The battery of a robotic lawn mower goes in from below. This part closes its bay, holds the pack up in its plug, and keeps out water; 30,000 are needed a year.

Datum: the chassis's flat underside is z = 0, up positive; x and y from the bay's centre.

- Bay opening: 71.2 x 99.2 mm.
- Six cored bosses for 3.9 mm screws from below, at x = ±48, y = -42, 0 and 42.
- Seal: a foam gasket 2.5 mm thick round the opening, with 8.4 mm holes at the screws. It seals when squeezed by a third.
- Pack: 68 x 96 mm, 560 g. Its underside must rest at z = 2.6. A pull strap, 58 mm wide and 3 mm deep, lies under it between y = 4 and 20.
- Room: 70 mm to each side in x and y; no lower than z = -15. The slots of a vent in the chassis's underside must stay open: they begin at x = -59.2 and run on outward, between y = -61 and -37.
- Stones and turf scrape along it, and it is hosed.

The gasket needs an even squeeze, so the cover must be stiff and the screws must not decide the pressure. It is moulded in PP-GF30, as a 3 mm plate of 114 x 118 mm with a rim that makes it 7 mm deep.

Round each screw a boss stands 1.7 mm above the plate and meets the chassis. However hard the screws are driven, the 2.5 mm foam stops at 1.7 mm, squeezed by 32%. The cover then reaches down to z = -8.7. Its edge, at x = -57, passes the vent's slots by 2.2 mm.

Inside, a frame 4.3 mm high carries the pack: 4.3 - 1.7 = 2.6 mm above the chassis's underside, as the plug needs. Three ribs at y = -24, 0 and 24 support its middle, and the strap lies between two of them.

The two ends have no screw over a span of 96 mm. There only the rim and the inner frame keep the plate flat, so I would leak-test these edges first.

The model, in build123d:

```python
"""Battery cover. z = 0 is the face that bears on the gasket."""

import math
from build123d import *

DRAFT = 1
BOSS_D = 8
CLEAR_D = 4.4
SEAT = 3
BAY = (71.2, 99.2)
BAY_Y = 10
COVER = (114, 118)
GASKET_T = 1.7
COVER_SCREWS = [(48, -32), (48, 10), (48, 52)]
X, Y, Z = Vector(1, 0, 0), Vector(0, 1, 0), Vector(0, 0, 1)
CUT = Mode.SUBTRACT


def tan(degrees):
    return math.tan(math.radians(degrees))


def both(half):
    """The left half's corners or places, and their mirror images."""
    return [*half, *((-p[0], *p[1:]) for p in reversed(half))]


def level(plan, z):
    return [(x, y, z, blend) for x, y, blend in plan]


def outline(corners):
    """A closed wire through corners (point, blend); each is rounded by an arc that starts the blend's length before it."""
    arcs = []
    for k, (p, blend) in enumerate(corners):
        a, b = corners[k - 1][0] - p, corners[(k + 1) % len(corners)][0] - p
        blend = min(blend, 0.48 * a.length, 0.48 * b.length)
        arcs.append((p + a.normalized() * blend, p, p + b.normalized() * blend))
    edges = []
    for k, (a, p, b) in enumerate(arcs):
        edges += [Edge.make_tangent_arc(a, p - a, b), Edge.make_line(b, arcs[(k + 1) % len(arcs)][0])]
    return Wire(edges)


def area_normal(points):
    return sum((a.cross(b) for a, b in zip(points, points[1:] + points[:1])), Vector()).normalized()


def meeting(normals):
    """The shortest move that takes a corner one unit along the normal of each face that meets there."""
    a, b, c = (sum((n * n.dot(axis) for n in normals), axis * 1e-4) for axis in (X, Y, Z))
    total = sum(normals, Vector())
    return Vector(total.dot(b.cross(c)), total.dot(c.cross(a)), total.dot(a.cross(b))) / a.dot(b.cross(c))


def inset(rings, wall, ends=True):
    """The rings of a lofted body, moved inward so that every face lies wall behind the old one."""
    grid = [[Vector(*p[:3]) for p in ring] for ring in rings]
    hand = math.copysign(1, area_normal(grid[0]).dot(grid[1][0] - grid[0][0]))
    out = []
    for i, ring in enumerate(grid):
        out.append([])
        for j, p in enumerate(ring):
            along = [p - ring[j - 1], ring[(j + 1) % len(ring)] - p]
            across = [(grid[k][j] - p) * (k - i) for k in (i - 1, i + 1) if 0 <= k < len(grid)]
            normals = [a.cross(b).normalized() * hand for a in along for b in across]
            move = meeting(normals) * -wall
            if len(across) == 1:
                cap = area_normal(ring) * hand * (1 if i == 0 else -1)
                move += across[0] * ((wall * ends - move.dot(cap)) / across[0].dot(cap))
            out[-1].append((p + move, max(rings[i][j][3] + move.dot(along[0].normalized()), 0.5)))
    return out


def grown(plan, by):
    """A plan (x, y, blend), larger all round."""
    return [(p.X, p.Y, blend) for p, blend in inset([level(plan, 0), level(plan, 1)], -by, False)[0]]


def rectangle(width, length, radius, x=0, y=0):
    return [(x + i * width / 2, y + j * length / 2, radius) for i, j in ((1, -1), (1, 1), (-1, 1), (-1, -1))]


def prism(plan, z0, z1, draft=DRAFT, on=Plane.XY):
    """A plan (x, y, blend) at z0, drawn to z1; it narrows on the way by the draft."""
    first, last = ([(Vector(x, y, z), r) for x, y, r in ring] for ring, z in ((plan, z0), (grown(plan, -abs(z1 - z0) * tan(draft)), z1)))
    if draft:
        return on * Solid.make_loft([outline(first), outline(last)], True)
    return on * Solid.extrude(Face(outline(first)), (0, 0, z1 - z0))


def peg(at, d, length, way=Z, draft=0.5):
    """A pin, boss or hole of diameter d at its root; it narrows along its way by the draft."""
    way = Vector(way) * math.copysign(1, length)
    root = Plane(at, z_dir=way)
    if draft:
        return Solid.make_cone(d / 2, d / 2 - abs(length) * tan(draft), abs(length), root)
    return Solid.make_cylinder(d / 2, abs(length), root)


def hole(at, d, length, way=Z):
    return peg(at, d, length, way, 0)


def rib(a, b, z0, z1, thick=1.8, draft=0.5, on=Plane.XY):
    """A drafted rib from a to b in plan, with its root at z0."""
    a, b = Vector(*a), Vector(*b)
    way = (b - a).normalized()
    side, wires = way.cross(Z), []
    for z, taper in ((z0, 0), (z1, abs(z1 - z0) * tan(draft))):
        u, v = way * taper, side * (thick / 2 - taper)
        wires.append(Wire.make_polygon([p + Z * z for p in (a + u - v, b - u - v, b - u + v, a + u + v)]))
    return on * Solid.make_loft(wires, True)


def one(result):
    """The result of a boolean as a single shape."""
    solids = (Compound(result) if isinstance(result, list) else result).solids()
    return solids[0] if len(solids) == 1 else Compound(solids)


def less(first, *others):
    return one(first.cut(*others))


BATTERY_SEAT = 4.3

with BuildPart() as cover:
    add(less(prism(rectangle(*COVER, 10), 0, -SEAT - 4), prism(rectangle(COVER[0] - 4.6, COVER[1] - 4.6, 7.7), -SEAT, -SEAT - 5, -DRAFT)))
    add([peg((x, y - BAY_Y, 0), BOSS_D - 0.2, GASKET_T) for x, y in both(COVER_SCREWS)])       # the screws tighten on these, with the gasket squeezed a third
    add(less(prism(rectangle(BAY[0] - 3, BAY[1] - 3, 4), 0, BATTERY_SEAT), prism(rectangle(BAY[0] - 7, BAY[1] - 7, 2), 0, 5, -DRAFT)))       # the battery lies on this frame
    add([rib((-33, y), (33, y), 0, BATTERY_SEAT, 1.8) for y in (-24, 0, 24)])
    add([hole((x, y - BAY_Y, 2), CLEAR_D, -6) for x, y in both(COVER_SCREWS)], mode=CUT)

result = cover.part
```
